- What it does: hold apart the outer rings of two thin ball bearings in a robot's wrist, and so set their preload.
- Bearings: 35 x 47 x 7 mm, in one 47 mm bore of an aluminium housing.
- Measured from the lower bearing's lower face, the bearings lie at 0 to 7 and 24 to 31 mm.
- A 35 mm steel shaft turns inside. The inner rings are drawn toward each other to a fixed distance.
- A ring screwed on from below clamps the outer rings and this part against a lip.
- Axial clamping load only; it does not turn.
- The fitter adjusts each set by hand.
- One per robot, 200 a year.

The distance between the bearings fixes the length at 17 mm nominal. The last hundredths decide the preload, so the fitter laps the end faces to suit each pair. That calls for a plain ring with two flat ends and no other features.

The ring is turned 17.4 mm long, for lapping only takes length away, and a ring of 17 mm could be up to 0.34 mm too short. The inner rings are held at 31 mm over their outer faces. Each bearing may be up to 0.12 mm narrower than 7 mm, and about 0.1 mm of end play must be taken up before there is any preload, so a pair can need 17 + 0.24 + 0.1 = 17.34 mm. Once the pair is measured, face one end to within a few hundredths, chamfer it again, and then lap.

The outside is 46.9 mm, 0.1 under the bore, so the ring slides in and doesn't fight the bearings for position. The bore is 43.5 mm. The 1.7 mm wall then presses only on the outer rings and stays 4.25 mm clear of the turning shaft.

It is turned from 6061 bar. Aluminium carries a purely axial clamp without trouble, and grows with the aluminium housing as it warms. Edges have 0.2 mm chamfers so that no burr gets under a bearing ring.

CAD program (CadQuery, mm):

```python
"""Outer spacer as turned, from z = 42.6 to 60. At its nominal length it stands from z = 43; the lower bearing's lower face, from which the brief measures, is at z = 36."""

import cadquery as cq

OUTER_BEARING = (35, 47, 7)  # 6807: bore, outside, width
LINK_3_HIGH = 69
WRIST_BOSS_LOW = 36
WRIST_LIP = 2
RETAINER = (61, 44, 2.5)
SPACER_STOCK = 0.4  # over the nominal length; the fitter faces and laps it away to suit each pair of bearings

_, outside, width = OUTER_BEARING
OUTER_BEARING_ZS = (WRIST_BOSS_LOW, LINK_3_HIGH - WRIST_LIP - width)
start = OUTER_BEARING_ZS[0] + width - SPACER_STOCK

spacer = (
    cq.Workplane("XY", origin=(0, 0, start))
    .circle((outside - 0.1) / 2)
    .circle((RETAINER[1] - 0.5) / 2)
    .extrude(OUTER_BEARING_ZS[1] - start)
    .faces("|Z")
    .edges()
    .chamfer(0.2)
)

result = spacer
```
